A driverless truck charges itself at 48 V and 60 A when a station's contacts press on two faces in its steel side wall. The battery's charge port keeps them dead until the charger answers. This is one of those faces. Sizes in mm from its centre.
- Behind it lies an insulating board. The wall's outer face is 12 in front of that board, and the contact must be flush with it.
- Board screws: M6, from behind, at ±30 lengthwise.
- Supply: a copper sleeve Ø18 presses on the back at the centre, drawn up by an M8 screw.
- The wall's opening is 102 long and 82 high and holds two contacts at a pitch of 45.
- It is rubbed at every docking and must go on conducting well.
- Quantity: 600 a year.

The current asks little: 60 A through a 25 × 12 section is 0.2 A/mm². What counts is a clean face and a sure joint at the back. I saw the piece from copper flat bar, so the full 12 mm depth needs no machining and the face comes flush with the wall.

At 90 × 25 it leaves 6 mm of air to the steel all round and 20 between the two contacts, and still gives the truck some room to dock off line. The M6 and M8 holes are tapped through the copper itself, so no screw head stands on the rubbing face. The centre thread draws the sleeve copper to copper against the back. Both faces stay bare copper, and each docking rubs the front one clean.

The model, in CadQuery:

```python
"""Charge contact. The origin is the middle of its outer face, and z points to its back."""

import cadquery as cq

SIDES = (-1, 1)
WALL_T = 12
PAD_SIZE = (90, 25)
PAD_SCREWS = 60

contact = (
    cq.Workplane("XY")
    .rect(*PAD_SIZE)
    .pushPoints([(s * PAD_SCREWS / 2, 0) for s in SIDES])
    .circle(6 / 2)
    .pushPoints([(0, 0)])
    .circle(8 / 2)
    .extrude(WALL_T)
)

result = contact
```
